A small boat films itself: this arm holds a camera ahead of the bow, looking back.

- Datum: foot pivot axis, 66 mm behind the hull's nose and 18 mm above the deck.
- Foot: joins a buckle with three fingers. Head: joins a camera holder with two fingers.
- Finger standard: 3 mm thick, 15 mm across, 3.3 mm gaps, M5 thumbscrew. At the head an M5 dome nut, 8 mm across flats, must not turn.
- Raised to about 38°, the head pivot must stand at least 60 mm ahead of the nose and 110 mm above the deck.
- Load: camera and holder weigh about 40 g; a jolt of ten times gravity makes 4 N at the head.
- Both joints are set by hand and hold by friction.
- Outdoors, wet. 10 a year.

The position asked for needs at least 126 / cos 38° = 160 mm between pivots. I take 182 mm, which at 38° puts the head 77 mm ahead of the nose and 130 mm above the deck.

PA12 from powder suits it: the fingers are thin and get squeezed and bent, and powder printing leaves no weak layer direction across them.

The arm is a channel, 15.6 mm wide and 9 mm deep, open below, with 2.5 mm sides and a 3 mm top. A jolt bends it with about 4 N × 170 mm = 0.7 N m, or 8 MPa, so a solid bar would only add weight at the bow. It is bowed by 5 mm.

Solid necks lead into two fingers at the foot and three at the head. One outer finger at the head has a 13 mm boss with a hexagonal pocket that keeps the dome nut from turning.

CAD program (OpenSCAD, mm):

```openscad
// Mast. A slightly bowed channel along +y, with two fingers at its foot and three at its head.

$fn = 96;

M5_CLEAR = 5.3;
MAST_LENGTH = 182;
MAST_T = 9;
MAST_SAG = 5;
FINGER_T = 3;
FINGER_GAP = 3.3;
FINGER_R = 7.5;
FINGER_REACH = 9;
FINGER_PITCH = FINGER_T + FINGER_GAP;
FINGERS_HALF = FINGER_PITCH + FINGER_T / 2;
BOSS_D = 13;
NUT_ACROSS = 8.4;
BOW_STEPS = 64;
eps = 0.01;

a = FINGER_REACH + 2;
b = MAST_LENGTH - FINGER_REACH - 2;
neck = 10;

// Extrudes a side view, drawn in y and z, between two heights along x.
module side_view(start, end) {
    rotate([90, 0, 90])
        translate([0, 0, start])
            linear_extrude(end - start)
                children();
}

// Points of an arc between two ends at height z that sags by MAST_SAG.
function bow(z, start, end) =
    let (
        half = (end - start) / 2,
        r = (half * half + MAST_SAG * MAST_SAG) / (2 * MAST_SAG),
        sweep = asin(half / r)
    )
    concat(
        [[start, z]],
        [for (i = [1 : BOW_STEPS - 1])
            let (t = sweep * (2 * i / BOW_STEPS - 1))
            [(start + end) / 2 + r * sin(t), z - MAST_SAG + r * (1 - cos(t))]],
        [[end, z]]
    );

module band(low, high, start, end) {
    polygon(concat(bow(low, start, end), bow(high, end, start)));
}

// The neck between the fingers' root and the channel.
module taper(end, inner) {
    polygon([
        [end, -FINGER_R], [inner, -MAST_T / 2],
        [inner, MAST_T / 2], [end, FINGER_R]
    ]);
}

// Two or three fingers about an axis along x, from centre through the neck in the side view.
// Three carry a pocket that holds the nut.
module fingers(count, centre, root, inner) {
    difference() {
        union() {
            for (k = [0 : count - 1]) {
                x = (k - (count - 1) / 2) * FINGER_PITCH;
                side_view(x - FINGER_T / 2, x + FINGER_T / 2)
                    hull() {
                        translate([centre, 0]) circle(FINGER_R);
                        taper(root, inner);
                    }
            }
            if (count == 3)
                side_view(FINGERS_HALF - FINGER_T / 2, FINGERS_HALF + FINGER_T)
                    translate([centre, 0]) circle(d = BOSS_D);
        }
        if (count == 3)
            side_view(FINGERS_HALF, FINGERS_HALF + FINGER_T + eps)
                translate([centre, 0]) circle(NUT_ACROSS / 2 / cos(30), $fn = 6);
        side_view(-FINGERS_HALF - eps, FINGERS_HALF + eps)
            translate([centre, 0]) circle(d = M5_CLEAR);
    }
}

module channel() {
    difference() {
        side_view(-FINGERS_HALF, FINGERS_HALF) {
            band(-MAST_T / 2, MAST_T / 2, a + neck, b - neck);
            taper(a, a + neck);
            taper(b, b - neck);
        }
        side_view(-FINGERS_HALF + 2.5, FINGERS_HALF - 2.5)
            band(-MAST_T, MAST_T / 2 - 3, a + neck + 2, b - neck - 2);
    }
}

union() {
    channel();
    fingers(2, 0, a, a + neck);
    fingers(3, MAST_LENGTH, b, b - neck);
}
```
